A folding propeller has two blades, each turning on a steel bush that stands on a hub. This part lies on top and holds the bushes' upper ends. The datum is the rotor's axis, with x through both bushes.

- Bushes: at x = ±34 mm, each with an upper spigot of 7.96 mm that reaches 2.2 mm above its shoulder. An M4 screw with a 9 mm washer comes down through each.
- Blade pull at peak speed is 2.3 kN each, outward; about 1.0 kN of it comes to this part.
- A spring ring, 20 mm across, presses up round each bush with 40 N.
- Hub: a block 33.6 × 26 mm in the middle, with four M3 screws at (±7, ±7) mm.
- Balance matters, and so does mass.
- Wet, with crop chemicals.
- 1,600 a year.

The two blades pull against each other through this part, so it is a flat tie. I cut it by laser from 2.28 mm 7075-T6 and ream the two bush holes to 8 mm in a jig, because a laser's edge is too rough and uneven to carry the bushes. Then it is anodised black, 10 µm thick, because bare 7075 pits in wet crop chemicals, and sooner where it touches steel. The film takes about 0.01 mm off each bush hole, and the spigots have 0.04 mm of play, so 0.03 mm is left and the holes can stay at 8 mm.

It is 94 mm long and 26 mm wide with round ends. The width matches the hub and covers the 20 mm spring rings. At a bush hole 18 mm of width remains, or 41 mm²; 1.0 kN makes that 24 MPa. The spigot presses on its hole with about 58 MPa. Both are low for this alloy, which matters for a load that comes with every flight.

The thickness is just over the spigot's 2.2 mm, so the washer lands on the plate and clamps it to the bush's shoulder. The outline is the same at both ends, which keeps it in balance. There is also an 8 mm hole in the middle.

The part in build123d (millimetres):

```python
"""Propeller plate."""

from build123d import *

PROP_SCREWS = ((7, 7), (7, -7), (-7, 7), (-7, -7))
BLADE_PIVOT = 34
HUB_PLATE = (94, 26)
HUB_COVER = 2.28
PIVOT_D = 8  # as reamed; the plate is anodised black afterwards, which takes 0.01 off
CUT = Mode.SUBTRACT

with BuildPart() as part:
    with BuildSketch():
        SlotOverall(*HUB_PLATE)
        Circle(4, mode=CUT)
        with Locations(*PROP_SCREWS):
            Circle(1.7, mode=CUT)
        with GridLocations(2 * BLADE_PIVOT, 0, 2, 1):
            Circle(PIVOT_D / 2, mode=CUT)
    extrude(amount=HUB_COVER)

result = part.part
```
